A drone's autopilot measures its own motion, and must be shielded from rotors that shake the airframe at 55 Hz in hover. It rides on this tray, which floats on four soft mounts. Dimensions are in mm from the tray's middle, x across, y fore and aft.

- Autopilot: 46 x 84, 75 g, on top. M3 threads in its underside at x ±18, y ±37.
- Mounts: below the tray, 12 in diameter, 1 N/mm each, with M3 studs pointing up at x ±32, y ±35. Their nuts go on top.
- The natural frequency must stay below 39 Hz, so that the mounts isolate.
- Tray and autopilot lift out together between two tubes, 95 apart fore and aft.
- The place is dry. We need 100 a year.

Isolation only begins when the shaking is 1.4 times faster than the natural frequency, which is where the 39 Hz comes from. Four mounts give 4 N/mm. With the autopilot, a 12 g tray and screws, about 92 g floats, and that comes to 33 Hz. Nothing is gained by making the tray much lighter, since that raises the frequency.

So it is a plain plate of 3 mm birch plywood, laser-cut and varnished. At 80 x 92 mm it covers the full 12 mm face of each mount and still passes between the tubes with 1.5 mm at each end. Its corners have a radius of 6 mm.

The eight holes are 3.4 mm. Four take the mounts' studs, which stand clear of the autopilot's sides so that a nut can be turned. Four take its screws from below. The middle has a window of 24 x 56 mm.

The part in CadQuery (millimetres):

```python
"""Autopilot tray."""

import cadquery as cq

SIDES = (1, -1)                   # port, starboard
PLY = 3
CLEAR = {2.2: 2.5, 2.9: 3.3, 3: 3.4, 4: 4.5, 5: 5.5}
BUFFERS = (64, 70)
TRAY = (80, 92)
AUTOPILOT = (46, 84, 22)
UNIT_INSET = 5                    # tapped holes from a unit's edges


def plate(size, radius, thick=PLY):
    """A flat piece, standing on z = 0."""
    return cq.Workplane("XY").rect(*size).extrude(thick).edges("|Z").fillet(radius)


def grid(size, at=(0, 0)):
    """The four corners of a rectangle."""
    return [(at[0] + i * size[0] / 2, at[1] + j * size[1] / 2) for i in SIDES for j in SIDES]


def unit_holes(size, at=(0, 0)):
    """The tapped holes under a bought box: four, or two under a small one."""
    if min(size[:2]) > 40:
        return grid((size[0] - 2 * UNIT_INSET, size[1] - 2 * UNIT_INSET), at)
    reach = max(size[:2]) / 2 - UNIT_INSET
    return [(at[0] + s * reach * (size[0] > size[1]), at[1] + s * reach * (size[0] <= size[1])) for s in SIDES]


result = (
    plate(TRAY, 6)
    .cut(plate((24, 56), 8))
    .faces(">Z")
    .workplane(origin=(0, 0, 0))
    .pushPoints(grid(BUFFERS) + unit_holes(AUTOPILOT))
    .hole(CLEAR[3])
)
```
